Mast and chassis are welded and never machined, so the mast is set plumb with shims at its four foot bolts. Each gap is nominally 5 mm: two of these leaves and one of 1 mm.

From a rear M16 bolt: the mast foot's plate ends 141 mm outboard and 30 mm to the rear. A lift ram stands on it 92 mm outboard and 4 mm forward. Its screw head, 18 mm across, hangs in the gap, and the mast may sit 5 mm off either way. The mast rail's flange is 85 to 135 mm outboard and 44 to 59 mm forward. Front bolts have no ram; edge and flange lie 30 and 5–20 mm forward.

Leaves go in from the truck's middle with the bolts only loosened, through a window that starts 50 mm inboard. A pack carries about 10 kN plus clamping. 480 a year.

The leaf has to pass two obstacles in a row, bolt and ram screw, and still lie under the ram and the rail. So it gets one long slot, open at its outboard end, and slides outward past both.

The slot is 28 mm wide and centred 2 mm forward of the bolt. With the mast 5 mm off, bolt and screw head together take up 26 mm.

The leaf reaches from 28 mm inboard to the plate's edge at 141 mm, and from 30 mm behind the bolt to 60 mm ahead, just past the rail's flange. At the front bolts it lies turned over, under 8 of the flange's 15 mm. About 110 cm² remains beside the slot, so 10 kN presses with less than 1 MPa.

I laser it from 2 mm galvanised DX51D sheet. It is thin enough to trim the mast's lean, and the zinc lets it go in unpainted, so the leaves add no paint film that creeps under the bolts. The chassis plate below and the mast's foot above are painted, and their films still creep unless they are masked where the pack and the bolts' washers bear.

CAD program (build123d, mm):

```python
"""Thick shim."""

import math
from functools import cache
from build123d import *

SIDES = (1, -1)  # right, left
GROUND = 40
NOSE = 575
TOE_T = 20
TOE_FRONT = 825
MAST_Y = 735
OUTER_X = 275
SHIMS = {"thick": 2, "thin": 1}
SHIM_X = 112
SHIM_W = 90
SHIM_SLOT = 28
SHIM_PACK = ("thick", "thin", "thick")
BASE_HALF = OUTER_X + 6
BASE_REAR = NOSE + 6
BASE_BOLT_X = 140
BASE_BOLT_IN = 30
BASE_BOLTS = [(s * BASE_BOLT_X, y) for s in SIDES for y in (BASE_REAR + BASE_BOLT_IN, TOE_FRONT - BASE_BOLT_IN)]


def outline(*corners):
    """A flat face through corners (u, v), or (u, v, radius) where the corner is round."""
    points, ends = [Vector(c[0], c[1]) for c in corners], []
    for k, corner in enumerate(corners):
        p, radius = points[k], corner[2] if len(corner) > 2 else 0
        a, b = (points[k - 1] - p).normalized(), (points[(k + 1) % len(points)] - p).normalized()
        half = math.acos(max(-1, min(1, a.dot(b)))) / 2
        reach = radius / math.tan(half)
        ends.append((p + a * reach, p + (a + b).normalized() * (radius / math.sin(half) - radius), p + b * reach) if radius else (p,))
    edges = []
    for here, following in zip(ends, ends[1:] + ends[:1]):
        if len(here) == 3:
            edges.append(Edge.make_three_point_arc(*here))
        if (here[-1] - following[0]).length > 1e-6:
            edges.append(Edge.make_line(here[-1], following[0]))
    face = Face(Wire(edges))
    return face if face.normal_at().Z > 0 else -face


def oblong(u0, u1, v0, v1, radius=0):
    return outline((u0, v0, radius), (u1, v0, radius), (u1, v1, radius), (u0, v1, radius))


@cache
def make_shim(leaf):
    """About its bolt and its middle plane. It reaches under the rail, and slides in from the middle past the bolt and the ram's screw."""
    near, far, slot = SHIM_X - BASE_BOLT_X, BASE_HALF - BASE_BOLT_X, 2
    with BuildPart() as shim:
        with BuildSketch():
            add(oblong(near, far, -BASE_BOLT_IN, SHIM_W - BASE_BOLT_IN, 5))
            with Locations((far, slot)):
                SlotCenterToCenter(2 * far, SHIM_SLOT, mode=Mode.SUBTRACT)
        extrude(amount=SHIMS[leaf] / 2, both=True)
    return shim.part


SHIM_PLACES = [(leaf, Pos(x, y, GROUND + TOE_T + sum(SHIMS[under] for under in SHIM_PACK[:k]) + SHIMS[leaf] / 2) * Rot(180 * (y > MAST_Y), 180 * (x < 0), 0))
               for k, leaf in enumerate(SHIM_PACK) for x, y in BASE_BOLTS]

result = [make_shim(leaf) for leaf, p in SHIM_PLACES if leaf == 'thick'][0]
```
